- Holds a magnetic angle sensor's board at a set height over a small motor.
- Datum: centre of the motor's rear face, which is 22 mm across.
- Motor: a pilot 11 mm across and 0.8 mm high, and M2 threads at y ±8.5.
- A magnet, 6 mm across, spins between z 1.2 and 3.7 at up to 3,600 rpm. Nothing magnetic may come between it and the sensor.
- The board's underside belongs at z 6. The board is 14 x 23 mm with 2.2 mm holes at y ±8.5, and the sensor hangs under its centre.
- The motor's lead block fills x -9.8 to -8, y -4.75 to 1.75, up to z 1.5.
- The motor gets warm in long holds.
- 1,500 a year; moulds must do without slides.

A 6 mm high ring does the job, and glass-filled nylon suits it: it is not magnetic, stays stiff on a warm motor and comes finished from a simple mould.

The bore is 11.2 mm at the foot, so it drops over the 11 mm pilot with 0.1 mm all round and centres itself; the magnet spins freely inside. The ring is 14.4 mm across, which gives a wall of about 1.6 mm and leaves 0.8 mm to the motor's lead block. Two 5.6 mm bosses at y ±8.5 surround the screw holes and carry the board directly where it is clamped. Blends of 1 mm join them to the ring.

Everything is drafted by 1 degree for a mould parted at the foot. The outside narrows upward and the three holes widen downward, so the core with its three pins pulls straight out and no slide is needed.

CAD program (build123d, mm):

```python
"""Encoder spacer."""

from math import radians, tan
from build123d import *

M2_CLEAR = 2.2
REAR_PILOT_D = 11
REAR_SCREWS = 17
SPACER_D, SPACER_BORE, SPACER_BOSS, SPACER_H, DRAFT = 14.4, REAR_PILOT_D + 0.2, 5.6, 6, 1
ON_BASE = (Align.CENTER, Align.CENTER, Align.MIN)

lean = SPACER_H * tan(radians(DRAFT))
with BuildPart() as spacer:
    Cone(SPACER_D / 2, SPACER_D / 2 - lean, SPACER_H, align=ON_BASE)
    with GridLocations(0, REAR_SCREWS, 1, 2):
        Cone(SPACER_BOSS / 2, SPACER_BOSS / 2 - lean, SPACER_H, align=ON_BASE)
    fillet([e for e in spacer.edges() if e.geom_type not in (GeomType.CIRCLE, GeomType.LINE)], 1)
    with GridLocations(0, REAR_SCREWS, 1, 2):
        Cone(M2_CLEAR / 2 + lean, M2_CLEAR / 2, SPACER_H, align=ON_BASE, mode=Mode.SUBTRACT)
    Cone(SPACER_BORE / 2, SPACER_BORE / 2 - lean, SPACER_H, align=ON_BASE, mode=Mode.SUBTRACT)

result = spacer.part
```
